Design the lower half of a small quadcopter's body. Datum: body centre and the seam with the upper half; y runs rearward.

- Upper half: 34.2 mm square, with horns 8.3 mm wide reaching 30.8 mm out on the diagonals. Its 3.1 mm screw bosses stand 18.9 mm out and end 1.95 mm below the seam. Its hinge bosses at the arms' pivots, 3.4 mm thick and 12 mm across each pair, dip 0.3 mm below the seam.
- Arms: pivot 29 mm out, 1.4 mm up; flanks 5.9 mm apart, each with a 0.22 mm ridge below the pivot. Hold each arm level up to about 50 mN m, then let it fold 85 degrees.
- Cell: 20 x 30 x 7.5 mm, with 4.2 mm of protection circuit behind it, 7 g, drawn out rearward by hand. A foam pad, 1.5 mm thick when free, presses it upward.
- Skids: 3.6 mm rods with 2.5 x 6 mm pegs at (±13.5, ±7.5).
- Camera pod, slid on from behind: ribs 3.45 mm off the middle, 1.3 mm high, with 5 mm lugs out to 4.25 mm at y = -10 and 2.5, their undersides rising outward at 30 degrees from 0.45 mm above the pod's top; sprung catch 2.8 mm wide, ledge at y = 12.
- Flight board: 31.2 mm across, underside 0.5 mm above the seam. Under it, a camera socket, 3.2 x 6.8 mm at (13.8, 0), is plugged from below, and a battery socket, 6.2 mm wide and centred, from behind. Catch the board when the camera's plug is pulled. Its switch works in a 4 mm slot in the upper half's side at x = -17.1, open at the seam; shut that slot up to 1.2 mm above the seam.
- Propellers: anticlockwise from above on the diagonals at 45 and 225 degrees, clockwise on the others. Mark each horn underneath, with one pip for anticlockwise and two for clockwise.
- 100,000 a year.

The main question is how to hold the arms without adding springs. I notch each horn's floor from 26 mm outward, which frees the two cheeks to bend at about 17 N/mm. A pip on each presses the arm by 0.05 mm. To fold, the arm's ridge must push it 0.27 mm, or 4.6 N a side, which comes to about 50 mN m with friction.

The battery box is 23 mm wide and open at the back. Two rails overlap the cell's top by 1.5 mm a side. The floor lies 1.05 mm under the cell, which squeezes the pad by 30%.

Under the box, a channel shut in front carries four dovetail lugs. They reach in to 3.65 mm, under the pod's 4.25 mm lugs. A window in the floor takes the catch.

It is moulded in ABS with 0.95 mm walls. Lugs, rails and pips all face windows or notches, so the tool needs no slides.

CAD program (build123d, mm):

```python
"""Lower shell."""

import math
from build123d import *

WALL = 0.95
DRAFT, LEAST_DRAFT, SHUT_OFF = 1.0, 0.6, 3.0
WINDOW_MARGIN = 0.2  # a window is so much longer at each end than the lug that the mould forms through it
SIDES = (-1, 1)
DIAGONALS = (225, 315, 45, 135)  # front left, front right, rear right, rear left, as seen from ahead of the craft
SPIN = (1, -1, 1, -1)  # the propeller's hand; 1: anticlockwise from above, marked with one pip; -1: clockwise, with two
MARK_D, MARK_H, MARK_PITCH = 1.0, 0.2, 1.6
CLEAR_D = 1.6
BOSS_D = 3.1
BODY = 34.2
BODY_BOTTOM = -4.0
HORN_W, HORN_END = 8.3, 30.8
HINGE_U, HINGE_Z = 29.0, 1.4
HINGE_BOSS_D = 3.4
HINGE_BOSS_SPAN = 12.0
HINGE_FOOT, HINGE_PLAY = HINGE_Z - HINGE_BOSS_D / 2, 0.2  # the bosses dip into notches of the lower shell
GUSSET_FOOT = 6.3  # where a gusset runs out on the body's side
NOTCH_U = 26.0  # the horn's floor ends here
PIP_U, PIP_Z, PIP_D, PIP_PRESS = 29.8, -1.35, 0.7, 0.05
SHELL_SCREW_U, HEAD_RECESS_D, HEAD_RECESS_H = 18.9, 3.0, 1.1
SHELL_SEAT = BODY_BOTTOM + HEAD_RECESS_H + WALL
CORNER_PAD, CORNER_PAD_END, SPIGOT_H = 10.8, 22.3, 0.5
DRAIN_U, DRAIN_L, DRAIN_W, HORN_MARK_U = 23.3, 2.8, 1.2, 21.5
BOX_W, BOX_FRONT, BOX_REAR, BOX_BOTTOM = 23.0, -16.0, 15.0, -13.5
BAY_FLOOR, BAY_FRONT = BOX_BOTTOM + WALL, BOX_FRONT + WALL + 0.15
POST_X, POST_Y, POST_D, POST_END = 13.5, 7.5, 4.1, -13.0  # 0.5 thicker than the skid, for a wall round its peg
POST_HOLE_D, POST_HOLE_L, POST_GRIP_L = 2.5, 6.4, 2.6
MOUNT_W, MOUNT_H, MOUNT_FRONT, MOUNT_REAR = 12.0, 1.5, -15.5, 6.0
RAIL_ROOT, RAIL_TIP, RAIL_FRONT, RAIL_PLAY, RAIL_LAND, RAIL_ANGLE = 3.45, 4.45, -14.0, 0.2, 0.45, 30  # dovetail
DOVETAIL_Y, DOVETAIL_L, LEAD_IN = (-10.0, 2.5), 5.0, 30
CATCH_Y = 12.0
CATCH_W = 2.8
CATCH_L = 1.8
CELL_W = 20.0
CELL_H = 7.5
CELL_RAIL_X, CELL_RAIL_Y, CELL_RAIL_L = 8.0, 2.0, 11.0  # the pad presses the cell up under two rails
BOARD_T = 0.8
BOARD_Z = 0.5
BOARD_RIB_X, BOARD_RIB_Y, BOARD_PLAY = 13.4, 5.0, 0.1  # ribs under the flight board's edges, either side of the camera socket and the switch
SWITCH_SLOT_W = 4.0
POWER_W = 6.2
LINK_X = 13.8
LINK_L = 6.8
LINK_W = 3.2
SOCKET_PLAY = 0.3
ARM_W = 5.9
PEG_FILLET = 0.3
ON_FLOOR = (Align.CENTER, Align.CENTER, Align.MIN)
HANGING = (Align.CENTER, Align.CENTER, Align.MAX)


def sin(degrees):
    return math.sin(math.radians(degrees))


def cos(degrees):
    return math.cos(math.radians(degrees))


def tan(degrees):
    return math.tan(math.radians(degrees))


def level(z):
    return Plane.XY.offset(z)


def upright(angle):
    """The vertical plane through the z axis that runs out at this angle."""
    return Plane((0, 0, 0), x_dir=(cos(angle), sin(angle), 0), z_dir=(sin(angle), -cos(angle), 0))


def turned(angle, u, v=0.0):
    """x and y of the point u along the ray at this angle and v to its left."""
    return u * cos(angle) - v * sin(angle), u * sin(angle) + v * cos(angle)


def outline(plane, points):
    with BuildSketch(plane) as sketch:
        with BuildLine():
            Polyline(*points, close=True)
        make_face()
    return sketch.sketch


def oblong(plane, x0, x1, y0, y1, radius=0.0):
    with BuildSketch(plane) as sketch:
        with Locations(((x0 + x1) / 2, (y0 + y1) / 2)):
            if radius:
                RectangleRounded(abs(x1 - x0), abs(y1 - y0), radius)
            else:
                Rectangle(abs(x1 - x0), abs(y1 - y0))
    return sketch.sketch


def together(sketches):
    return Sketch([face for sketch in sketches for face in sketch.faces()])


def octagon(plane, across, corner):
    with BuildSketch(plane) as sketch:
        Rectangle(across, across)
        Rectangle(2 * corner, 2 * corner, rotation=45, mode=Mode.INTERSECT)
    return sketch.sketch


def marks(hand):
    """Where the pips of this hand lie along their row."""
    return (0,) if hand > 0 else (-MARK_PITCH / 2, MARK_PITCH / 2)


def board_ribs(z, reach):
    return together(oblong(level(z), side * BOARD_RIB_X, side * reach, y - WALL / 2, y + WALL / 2) for side in SIDES for y in (-BOARD_RIB_Y, BOARD_RIB_Y))


def star(inset, reach, z=0.0):
    """The body's plan with its four horns."""
    with BuildSketch(level(z)) as sketch:
        Rectangle(BODY - 2 * inset, BODY - 2 * inset)
        for angle in (45, -45):
            Rectangle(2 * reach, HORN_W - 2 * inset, rotation=angle)
    return sketch.sketch


def gussets(reach):
    """Triangles in the seam's plane that tie each cheek back to the body's side."""
    foot = ((BODY / 2 + GUSSET_FOOT) * cos(45), (BODY / 2 - GUSSET_FOOT) * cos(45))
    with BuildSketch() as sketch:
        with BuildLine():
            Polyline((foot[0] - 1, 0), (foot[0] - 1, foot[1]), foot, (reach, HORN_W / 2 + 0.8), (reach, 0), close=True)
        make_face()
        mirror(about=Plane.XZ)
    return together(sketch.sketch.rotate(Axis.Z, angle) for angle in DIAGONALS)


def bay():
    """The cell's room: it opens into the body above and through the box's back."""
    half, floor = BOX_W / 2 - WALL, BODY_BOTTOM + WALL
    with BuildPart() as room:
        extrude(oblong(level(floor), -half, half, BAY_FRONT, BOX_REAR + 3), BAY_FLOOR - floor, taper=LEAST_DRAFT)
        extrude(oblong(level(BODY_BOTTOM), -BOX_W, BOX_W, BOX_REAR - 0.1, BOX_REAR + 4), WALL, mode=Mode.SUBTRACT)
    return room.part


def lower_room():
    with BuildPart() as room:
        extrude(star(WALL, HORN_END + 2), BODY_BOTTOM + WALL, taper=DRAFT)
        add(bay())
    return room.part


def flank(x):
    """The point at this distance off the middle on the slope where the dovetail bears, and its height over the pod's top."""
    return x, RAIL_LAND + (x - RAIL_ROOT) * tan(RAIL_ANGLE)


def dovetails(z, points):
    """Sections of four lugs, from distances off the middle and heights over the pod's top."""
    return together(outline(Plane.XZ.offset(DOVETAIL_L / 2 - y), [(side * x, z + h) for x, h in points]) for side in SIDES for y in DOVETAIL_Y)


def dovetail_windows(z):
    """The mould reaches each dovetail lug through a window."""
    return [oblong(level(z), side * RAIL_ROOT, side * RAIL_TIP, y - DOVETAIL_L / 2 - WINDOW_MARGIN, y + DOVETAIL_L / 2 + WINDOW_MARGIN) for side in SIDES for y in DOVETAIL_Y]


def lead_ins(z, x, ends, way, across):
    """Wedges in plan that cut a lead-in at each of these ends: from x off the middle, so far across, and along y this way."""
    return together(outline(level(z), [(side * x, y), (side * (x + across), y), (side * (x + across), y + way * abs(across) / tan(LEAD_IN))]) for side in SIDES for y in ends)


def cell_rail_blocks():
    """Each rail with the room under it, down through the bay's floor."""
    with BuildPart() as blocks:
        plans = [oblong(level(BOX_BOTTOM), side * CELL_RAIL_X, side * BOX_W, CELL_RAIL_Y - CELL_RAIL_L / 2, CELL_RAIL_Y + CELL_RAIL_L / 2) for side in SIDES]
        extrude(together(plans), BODY_BOTTOM + WALL - BOX_BOTTOM, taper=SHUT_OFF)
        Box(BOX_W - WALL - 0.2, BODY, 2 * BODY, mode=Mode.INTERSECT)
    return blocks.part


def cell_rail_windows():
    """The mould reaches each rail from below, and leaves a guide for the cell's side."""
    guide = CELL_W / 2 + 0.25
    foot = guide + (BODY_BOTTOM - BOX_BOTTOM) * tan(DRAFT)
    with BuildPart() as windows:
        extrude(outline(Plane.XZ, [(-guide, BODY_BOTTOM), (guide, BODY_BOTTOM), (foot, BOX_BOTTOM), (-foot, BOX_BOTTOM)]), BODY, both=True)
        add(cell_rail_blocks(), mode=Mode.INTERSECT)
    return windows.part


def behind_box():
    """What lies behind the box's open end, which leans forward from 1 mm under the cell's top."""
    top = BAY_FLOOR + CELL_H
    lean = (top - BOX_BOTTOM + 1) * tan(SHUT_OFF)
    with BuildPart() as room:
        extrude(outline(Plane.YZ, [(BOX_REAR - 0.1, top), (BOX_REAR - 0.1 - lean, BOX_BOTTOM - 1), (BOX_REAR + 4, BOX_BOTTOM - 1), (BOX_REAR + 4, BODY_BOTTOM), (BOX_REAR - 0.1, BODY_BOTTOM)]), BOX_W / 2 + 0.2, both=True)
    return room.part


def post_cores():
    """The skids' sockets are cored from inside, down to a floor over their pegs"""
    with BuildPart() as cores:
        with BuildSketch(level(BODY_BOTTOM + WALL)):
            with GridLocations(2 * POST_X, 2 * POST_Y, 2, 2):
                Circle(POST_HOLE_D / 2)
        extrude(amount=POST_END + POST_HOLE_L - BODY_BOTTOM, taper=DRAFT)
    return cores.part


def socket_notch():
    with BuildPart() as notch:
        extrude(oblong(level(BODY_BOTTOM), -POWER_W / 2 - SOCKET_PLAY, POWER_W / 2 + SOCKET_PLAY, BOX_REAR - 1, BODY / 2 + 0.2), -BODY_BOTTOM, taper=-SHUT_OFF)
    return notch.part


def hinge_notches():
    with BuildPart() as notches:
        with BuildSketch():
            with PolarLocations(HINGE_U - HINGE_BOSS_D / 2 - HINGE_PLAY, 4, 45):
                Rectangle(2 * HINGE_BOSS_D, HINGE_BOSS_SPAN + 1, align=(Align.MIN, Align.CENTER))
        extrude(amount=HINGE_FOOT - HINGE_PLAY)
    return notches.part


def arm_notches():
    """The notch in each horn's floor, which frees its cheeks; the mould reaches up through it under the detent's pips."""
    floor = BODY_BOTTOM + WALL
    section = [(NOTCH_U, BODY_BOTTOM), (NOTCH_U, floor), (NOTCH_U + 0.5, PIP_Z), (HORN_END + 3, PIP_Z), (HORN_END + 3, BODY_BOTTOM)]
    with BuildPart() as notches:
        for angle in DIAGONALS:
            extrude(outline(upright(angle), section), HORN_W / 2 - WALL + PIP_Z * tan(DRAFT), both=True)
    return notches.part


def battery_box():
    with BuildPart() as box:
        extrude(oblong(level(BODY_BOTTOM), -BOX_W / 2, BOX_W / 2, BOX_FRONT, BOX_REAR), BOX_BOTTOM - BODY_BOTTOM, taper=LEAST_DRAFT)
        fillet([e for e in box.edges().filter_by_position(Axis.Z, BOX_BOTTOM - 0.1, BODY_BOTTOM - 1) if e.center().Y < BOX_REAR - 1], 0.5)
        add(behind_box(), mode=Mode.SUBTRACT)
        # Four sockets for the skids, each webbed to the box
        with BuildSketch(level(POST_END)):
            with GridLocations(2 * POST_X, 2 * POST_Y, 2, 2):
                Circle(POST_D / 2)
        extrude(amount=BODY_BOTTOM - POST_END, taper=-LEAST_DRAFT)
        extrude(together(oblong(level(BODY_BOTTOM), -POST_X, POST_X, y - 1.2, y + 1.2) for y in (-POST_Y, POST_Y)), POST_END - BODY_BOTTOM, taper=LEAST_DRAFT)
        # The pod's mount: a channel, shut in front, with four dovetail lugs
        extrude(oblong(level(BOX_BOTTOM), -MOUNT_W / 2, MOUNT_W / 2, MOUNT_FRONT, MOUNT_REAR), RAIL_PLAY - MOUNT_H, taper=6)
        extrude(oblong(level(BOX_BOTTOM), -RAIL_TIP, RAIL_TIP, RAIL_FRONT, MOUNT_REAR + 1), -MOUNT_H, mode=Mode.SUBTRACT)
        tip = RAIL_ROOT + RAIL_PLAY
        extrude(dovetails(BOX_BOTTOM - MOUNT_H, [(tip, RAIL_PLAY), (RAIL_TIP, RAIL_PLAY), flank(RAIL_TIP), flank(tip)]), DOVETAIL_L, dir=(0, 1, 0))
        # The lugs' ends and the channel's mouth lead the pod in
        extrude(lead_ins(BOX_BOTTOM, RAIL_TIP, [y + DOVETAIL_L / 2 for y in DOVETAIL_Y], -1, tip - RAIL_TIP), MOUNT_H, dir=(0, 0, -1), mode=Mode.SUBTRACT)
        extrude(lead_ins(BOX_BOTTOM, RAIL_TIP + 0.55, [MOUNT_REAR], -1, -0.55), MOUNT_H, dir=(0, 0, -1), mode=Mode.SUBTRACT)
    return box.part


floor = BODY_BOTTOM + WALL
screws = [turned(angle, SHELL_SCREW_U) for angle in DIAGONALS]
with BuildPart() as shell:
    extrude(star(0, HORN_END), BODY_BOTTOM, taper=DRAFT)
    fillet([e for e in shell.edges().group_by(Axis.Z)[0] if math.hypot(e.center().X, e.center().Y) > HORN_END - 1], 1.0)
    extrude(gussets(HINGE_U - HINGE_BOSS_D / 2 - HINGE_PLAY), WALL, dir=(0, 0, -1))
    add(battery_box())
    add(lower_room(), mode=Mode.SUBTRACT)
    add(cell_rail_blocks())
    add(cell_rail_windows(), mode=Mode.SUBTRACT)
    # Corner pads take the screws' heads and locate the upper shell's bosses
    with BuildSketch(level(floor)):
        add(octagon(Plane.XY, BODY - WALL, CORNER_PAD_END))
        add(star(WALL / 2, HORN_END), mode=Mode.INTERSECT)
        Rectangle(2 * CORNER_PAD, BODY, mode=Mode.SUBTRACT)
        Rectangle(BODY, 2 * CORNER_PAD, mode=Mode.SUBTRACT)
    extrude(amount=SHELL_SEAT + SPIGOT_H - floor)
    with Locations(*[(x, y, BODY_BOTTOM) for x, y in screws]):
        Cylinder(HEAD_RECESS_D / 2, HEAD_RECESS_H, align=ON_FLOOR, mode=Mode.SUBTRACT)
        Cylinder(CLEAR_D / 2, -BODY_BOTTOM, align=ON_FLOOR, mode=Mode.SUBTRACT)
    with Locations(*[(x, y, SHELL_SEAT) for x, y in screws]):
        Cone(BOSS_D / 2 + 0.08, BOSS_D / 2 + 0.25, SPIGOT_H, align=ON_FLOOR, mode=Mode.SUBTRACT)
    with Locations(level(POST_END)):
        with GridLocations(2 * POST_X, 2 * POST_Y, 2, 2):
            Cone(POST_HOLE_D / 2 + PEG_FILLET, POST_HOLE_D / 2, PEG_FILLET, align=ON_FLOOR, mode=Mode.SUBTRACT)
            Cone(POST_HOLE_D / 2 + (POST_HOLE_L - POST_GRIP_L) * tan(DRAFT), POST_HOLE_D / 2, POST_HOLE_L - POST_GRIP_L, align=ON_FLOOR, mode=Mode.SUBTRACT)
            Cylinder(POST_HOLE_D / 2, POST_HOLE_L, align=ON_FLOOR, mode=Mode.SUBTRACT)
    add(hinge_notches(), mode=Mode.SUBTRACT)
    add(post_cores(), mode=Mode.SUBTRACT)
    # Through the floor: a slot and the arm's notch in each horn, and the camera socket's opening
    with BuildSketch(level(BODY_BOTTOM)):
        with PolarLocations(DRAIN_U, 4, 45):
            SlotOverall(DRAIN_L, DRAIN_W, rotation=90)
        with Locations((LINK_X, 0)):
            Rectangle(LINK_W + 2 * SOCKET_PLAY, LINK_L + 2 * SOCKET_PLAY)
    extrude(amount=WALL, mode=Mode.SUBTRACT)
    add(arm_notches(), mode=Mode.SUBTRACT)
    add(socket_notch(), mode=Mode.SUBTRACT)
    # Windows for the dovetail's lugs, and one for the pod's catch
    catch = oblong(level(BOX_BOTTOM), -CATCH_W / 2 - 2 * RAIL_PLAY, CATCH_W / 2 + 2 * RAIL_PLAY, CATCH_Y - CATCH_L - 1, CATCH_Y + RAIL_PLAY)
    extrude(together([catch, *dovetail_windows(BOX_BOTTOM)]), WALL, mode=Mode.SUBTRACT)
    # A tongue shuts the switch's slot from below
    extrude(oblong(Plane.XY, -BODY / 2, WALL - BODY / 2, 0.15 - SWITCH_SLOT_W / 2, SWITCH_SLOT_W / 2 - 0.15), BOARD_Z + BOARD_T - 0.1)
    # Four ribs catch the flight board when the camera's plug is pulled
    extrude(board_ribs(0, BODY / 2 - WALL / 2), floor - 0.1, taper=-LEAST_DRAFT)
    extrude(board_ribs(0, BODY / 2 - WALL - 0.15), BOARD_Z - BOARD_PLAY)
    for angle, hand in zip(DIAGONALS, SPIN):
        # The detent's pips
        with Locations(*[Rot(0, 0, angle) * Pos(PIP_U, side * (ARM_W / 2 - PIP_PRESS), PIP_Z) * Rot(-side * 90, 0, 0) for side in SIDES]):
            Cone(PIP_D / 2, PIP_D / 2 + 0.45, 0.45, align=ON_FLOOR)
        with Locations(*[(*turned(angle, HORN_MARK_U, v), BODY_BOTTOM) for v in marks(hand)]):
            Cone(MARK_D / 2 - 0.1, MARK_D / 2, MARK_H, align=HANGING)

result = shell.part
```
